A camera fork rolls endlessly on this hollow shaft at the front of a sewer crawler. Measured forward from its rear end, two 25 x 37 x 7 bearings start at 0 and 17 mm, and a 25 mm lip seal covers 25 to 32. The fork's face is at 37, with a 20 mm bore 14 mm deep and an M4 set screw on each side, 8 mm in. Between the bearings runs a gear with a 28 mm bore and a 2 mm web starting at 9 mm. It must slip on the shaft at about 1.75 N m, pressed by a wave spring of 380 N at 1.8 mm height with a 0.5 mm shim. A 12.4 mm slip ring lies inside, and its wires leave at both ends. A 3 x 2 magnet in the rear face, 9.3 mm off the axis and 62° from the upper set screw, anticlockwise as seen from the front, marks upright. The fork's load bends the shaft by up to 3 N m. Sewage reaches the seal. Yearly: 100.

Everything lies in line, so this is a turned part, in 303 stainless because its front end is wet.

The slip clutch shapes the middle. A 40 mm flange stands behind the gear, which runs on a 28 mm seat; a groove of 26.6 mm diameter takes a standard circlip that holds spring and shim. With two rubbing faces at about 16.5 mm radius and friction of 0.14, 380 N slips at 380 × 0.14 × 2 × 0.0165 = 1.75 N m.

The journals are 25 mm, and the front one runs on under the seal. Bare 303 is far softer than the 45 HRC or so that a lip seal's land needs: grit under the lip would wear a groove and let sewage in. So the land from 24 to 33 mm is turned to 24.9 mm, hard-chromed and ground back to 25 mm. That leaves 0.05 mm of chrome under the lip, and the front bearing still passes over it to its seat. A 12.5 mm bore takes the slip ring. The weakest section is then the O-ring groove in the stub, 17.7 mm across, where 3 N m of bending would make only about 7 MPa.

The stub for the fork is 20 mm across and 13.5 mm long. Its O-ring groove lies near the fork's face, between the wet outside and two flats for the set screws, so water stops before it reaches the screws.

The part in CadQuery (millimetres):

```python
"""Spindle. z runs forward along its axis, and its rear end lies at z = 10."""

import math
import cadquery as cq

SIDES = (1, -1)
GROOVE_W = 2.1
GROOVE_DEEP = 1.15
PLAY = 0.04
END_FLOAT = 0.15  # of the spindle, between its two bearings
LEAD_IN = 0.4
B6805 = (25, 37, 7)
GLUE_GAP = 0.1  # added to every hole that a magnet is glued into
HOUSING_FRONT = -220
ROLL_MODULE, ROLL_TEETH, ROLL_PINION_TEETH, ROLL_GEAR_Z, ROLL_GEAR_W = 0.8, 93, 19, 15.5, 5.5
ROLL_SEAT_D, ROLL_FLANGE_R, ROLL_WEB, WAVE_SPRING, ROLL_SHIM = 28, 20, 2, (28.5, 37, 1.8), (28, 40, 0.5)  # the roll clutch slips at 1.75 N m
CLIP_T = 1.5
CLIP_GROOVE_D = 26.6
CLIP_GROOVE_W = 1.6
ROLL_MOTOR_R = ROLL_MODULE * (ROLL_TEETH + ROLL_PINION_TEETH) / 2
WIRE_HOLE = (-13.8, ROLL_MOTOR_R)
REAR_BEARING_Z = 10
FRONT_BEARING_Z = 27
INDEX_MAGNET = (3, 2)
INDEX_SPOT = (-6.6, 6.6)
PAN_Y = -369
FORK_BACK = 102
FORK_Z = HOUSING_FRONT - PAN_Y - FORK_BACK  # the fork's back face along the spindle
STUB_D, STUB_L, STUB_FLAT, STUB_SCREW = 20, 14, 9, 8


def polar(radius, angle):
    return radius * math.cos(math.radians(angle)), radius * math.sin(math.radians(angle))


def turn(spot, angle):
    c, s = polar(1, angle)
    return spot[0] * c - spot[1] * s, spot[0] * s + spot[1] * c


def contour(profile):
    """Points (r, z) of a turned profile. A third number chamfers that corner."""
    points = []
    for k, p in enumerate(profile):
        if len(p) == 3:
            for other in (profile[k - 1], profile[(k + 1) % len(profile)]):
                f = p[2] / math.dist(p[:2], other[:2])
                points.append((p[0] + (other[0] - p[0]) * f, p[1] + (other[1] - p[1]) * f))
        else:
            points.append(p)
    return points


def seal_groove(r, z, play=PLAY):
    """Profile points of an O-ring's groove from z upward, on a spigot for a bore of radius r."""
    return [(r - play / 2, z), (r - GROOVE_DEEP, z), (r - GROOVE_DEEP, z + GROOVE_W), (r - play / 2, z + GROOVE_W)]


BOSS_END = REAR_BEARING_Z + B6805[2]
WIRE_ANGLE = math.degrees(math.atan2(WIRE_HOLE[1], WIRE_HOLE[0]))
SPRING_Z, STUB_GROOVE_Z = ROLL_GEAR_Z + ROLL_GEAR_W, FORK_Z + 2
FLANGE_Z, CLIP_Z = SPRING_Z - ROLL_WEB, SPRING_Z + WAVE_SPRING[2] + ROLL_SHIM[2]
CLIP_GROOVE = [(d / 2, CLIP_Z + CLIP_T - back) for d, back in ((ROLL_SEAT_D - PLAY, CLIP_GROOVE_W), (CLIP_GROOVE_D, CLIP_GROOVE_W), (CLIP_GROOVE_D, 0), (ROLL_SEAT_D - PLAY, 0))]
SPINDLE = [  # the wave spring presses the roll gear against its flange
    (6.25, REAR_BEARING_Z, LEAD_IN), (12.5, REAR_BEARING_Z, LEAD_IN), (12.5, BOSS_END + END_FLOAT), (14, BOSS_END + END_FLOAT), (14, BOSS_END + 0.5), (ROLL_FLANGE_R, BOSS_END + 0.5),
    (ROLL_FLANGE_R, FLANGE_Z), ((ROLL_SEAT_D - PLAY) / 2, FLANGE_Z), *CLIP_GROOVE, ((ROLL_SEAT_D - PLAY) / 2, FRONT_BEARING_Z, 0.3), (12.5, FRONT_BEARING_Z),
    (12.5, FORK_Z, LEAD_IN), ((STUB_D - PLAY) / 2, FORK_Z),  # the seal's land, from z = 34 to 43, is hard-chromed and ground to this journal's size
    *seal_groove(STUB_D / 2, STUB_GROOVE_Z), ((STUB_D - PLAY) / 2, FORK_Z + STUB_L - 0.5, 0.5), (6.25, FORK_Z + STUB_L - 0.5, LEAD_IN)]

magnet_hole = (
    cq.Workplane("XY", origin=(0, 0, REAR_BEARING_Z))
    .moveTo(*turn(INDEX_SPOT, WIRE_ANGLE - 90))
    .circle((INDEX_MAGNET[0] + GLUE_GAP) / 2)
    .extrude(INDEX_MAGNET[1])
)
flats = (
    cq.Workplane("XY", origin=(0, 0, FORK_Z + STUB_SCREW))
    .pushPoints([(0, s * (STUB_FLAT + STUB_D) / 2) for s in SIDES])
    .box(STUB_D, STUB_D - STUB_FLAT, 2 * 2.6)
)
spindle = (
    cq.Workplane("XZ")
    .polyline(contour(SPINDLE))
    .close()
    .revolve(360, (0, 0), (0, 1))
    .cut(magnet_hole)
    .cut(flats)
)

result = spindle
```
